Beside a robot's right rail, a cable chain rolls back and forth, and the controller's leads plug in behind it; one part supports both. Datum: the rail's outer face, at the height where the chain lies, 76 mm behind the base's front edge. The rail's slot for M5 nuts runs 13.5 mm below. The chain is 19 mm wide, centred 27.5 mm out, and its fixed end has screws 171 and 179 mm back. It needs support from the front to there. The sockets face the rear, 364 mm back: a 25-way D-sub (cut-out 42.5 × 11.4 mm, M3 screws 47.04 mm apart) and two round ones for 12.2 mm holes. A plug may be pulled with 50 N. The moving bridge passes 101 mm above the datum. Indoors, 20 a year.

A floor for the chain, a flange for the rail and a wall for the sockets can be one sheet with two bends, so it is laser-cut 5052. The floor stays flat, 42 mm wide. The flange goes down 22 mm onto the rail, and the wall goes up 72 mm, leaving 29 mm under the bridge.

The sheet is 3 mm, which gives M3 threads six turns for the chain and the D-sub, with no nuts to hold behind. A 50 N pull at the upper round socket, 52 mm up the wall, bends its 35 mm wide root with 2,600 N mm, or 50 MPa.

The D-sub stands upright, 33 mm out, beside the round sockets one above the other. The wall widens there from 35 to 45 mm, so that its edge is 52 mm out, which leaves 13 mm of sheet beside the cut-out. It starts 7 mm from the rail, clear of the flange's bend. Screw holes near a bend or cut-out are drilled after bending, and the tray is then powder-coated with its M3 threads plugged.

CAD program (CadQuery, mm):

```python
"""Chain tray. Origin: front end, level with the floor, on the rail's face."""

import math
import cadquery as cq

CLEAR = {2: 2.4, 3: 3.4, 4: 4.5, 5: 5.5, 6: 6.6}
FOOT_H = 30
BASE_T = 10
BASE_TOP = FOOT_H + BASE_T
SIDE_X = 184  # from the robot's middle to the rail's
RAIL = 50
RAIL_GRID = 25
Y_SHAFT_Z = 130
Y_BLOCK_ABOVE = 37
SOLE_Z = Y_SHAFT_Z + Y_BLOCK_ABOVE
HEAVY_SHEET = 3
COVER_CORNER = 4
Y_CHAIN = dict(pitch=26, high=17, wide=19, cheek=1.4, bar=11, pad=2)
Y_CHAIN_X = 236.5
Y_CHAIN_FROM = 238
Y_CHAIN_R = 40
Y_CHAIN_TOP = SOLE_Z - Y_CHAIN["pad"] - Y_CHAIN["high"] / 2
Y_CHAIN_BOTTOM = Y_CHAIN_TOP - 2 * Y_CHAIN_R
DUCT_X, DUCT_Z = SIDE_X + RAIL / 2, Y_CHAIN_BOTTOM - Y_CHAIN["high"] / 2 - Y_CHAIN["pad"]
DUCT_W, DUCT_FROM, DUCT_TO, DUCT_DROP = 42, 76, 440, 22
DUCT_WALL_H, DUCT_WALL_IN, DUCT_WALL_OUT, DUCT_WALL_STEP = 72, 7, 52, 12  # the wall widens where the sockets pierce it
DUCT_SCREW_YS, DUCT_SCREW_Z = (110, 300, 410), BASE_TOP + (RAIL - RAIL_GRID) / 2 - DUCT_Z
DSUB_AT = (33, 40)
DSUB_CUT = (42.5, 11.4)
DSUB_R = 3
DSUB_SCREWS = 47.04
GX_AT = [(17, 28), (17, 52)]
GX_HOLE = 12.2
BOTH = (-1, 1)


def link_holes(chain):
    """The two screws of an end link, along it from its first pin."""
    return [chain["pitch"] / 2 + s * 4 for s in BOTH]


def angle(plane, corner, along, down, thick, length):
    """A sheet bent through 90 degrees: its outer corner, and the signed lengths of the two legs."""
    (u, v), su, sv = corner, math.copysign(thick, along), math.copysign(thick, down)
    inner = plane.toWorldCoords((u + su, v + sv, length / 2)).toTuple()
    outer = plane.toWorldCoords((u, v, length / 2)).toTuple()
    return (
        cq.Workplane(plane)
        .polyline([(u, v), (u + along, v), (u + along, v + sv), (u + su, v + sv), (u + su, v + down), (u, v + down)])
        .close()
        .extrude(length)
        .edges(cq.selectors.NearestToPointSelector(inner))
        .fillet(thick)
        .edges(cq.selectors.NearestToPointSelector(outer))
        .fillet(2 * thick)
    )


DUCT_L = DUCT_TO - DUCT_FROM
DUCT_RELIEF = 3 * HEAVY_SHEET


def d_shape(long, wide):
    """Outline of a D-sub's shell, with ends at 10 degrees and its long side toward -x."""
    a = long / 2 + DSUB_R * (math.tan(math.radians(50)) - 1)
    b = a - wide / math.tan(math.radians(80))
    x, z = DSUB_AT
    return [(x - wide / 2, z - a), (x + wide / 2, z - b), (x + wide / 2, z + b), (x - wide / 2, z + a)]


t = HEAVY_SHEET
floor = angle(cq.Plane.named("XZ"), (0, 0), DUCT_W, -DUCT_DROP, t, -(DUCT_L - DUCT_RELIEF))
wall = angle(
    cq.Plane.named("YZ", origin=(DUCT_WALL_IN, 0, 0)),
    (DUCT_L, -t), -DUCT_RELIEF - 1, DUCT_WALL_H + t, t, DUCT_W - DUCT_WALL_IN,
)
widening = cq.Workplane("XY", origin=(DUCT_W, DUCT_L - t, DUCT_WALL_STEP)).box(
    DUCT_WALL_OUT - DUCT_W, t, DUCT_WALL_H - DUCT_WALL_STEP, centered=False
)
tray = (
    floor.union(wall)
    .union(widening)
    .edges("|Y")
    .filter(lambda e: e.Center().z > DUCT_WALL_STEP - 1)
    .fillet(COVER_CORNER)
)

duct_screws = (
    cq.Workplane("YZ")
    .pushPoints([(y - DUCT_FROM, DUCT_SCREW_Z) for y in DUCT_SCREW_YS])
    .circle(CLEAR[5] / 2)
    .extrude(t)
)
back = cq.Workplane("XZ", origin=(0, DUCT_L, 0))
dsub_screws = (
    back.pushPoints([(DSUB_AT[0], DSUB_AT[1] + s * DSUB_SCREWS / 2) for s in BOTH])
    .circle(3 / 2)  # M3
    .extrude(t)
)
gx_holes = back.pushPoints(GX_AT).circle(GX_HOLE / 2).extrude(t)
dsub = back.polyline(d_shape(*DSUB_CUT)).close().extrude(t).edges("|Y").fillet(DSUB_R)
chain_screws = (
    cq.Workplane("XY")
    .pushPoints([(Y_CHAIN_X - DUCT_X, Y_CHAIN_FROM + at - DUCT_FROM) for at in link_holes(Y_CHAIN)])
    .circle(3 / 2)  # M3
    .extrude(-t)
)

result = tray.cut(duct_screws).cut(dsub_screws).cut(gx_holes).cut(dsub).cut(chain_screws)
```
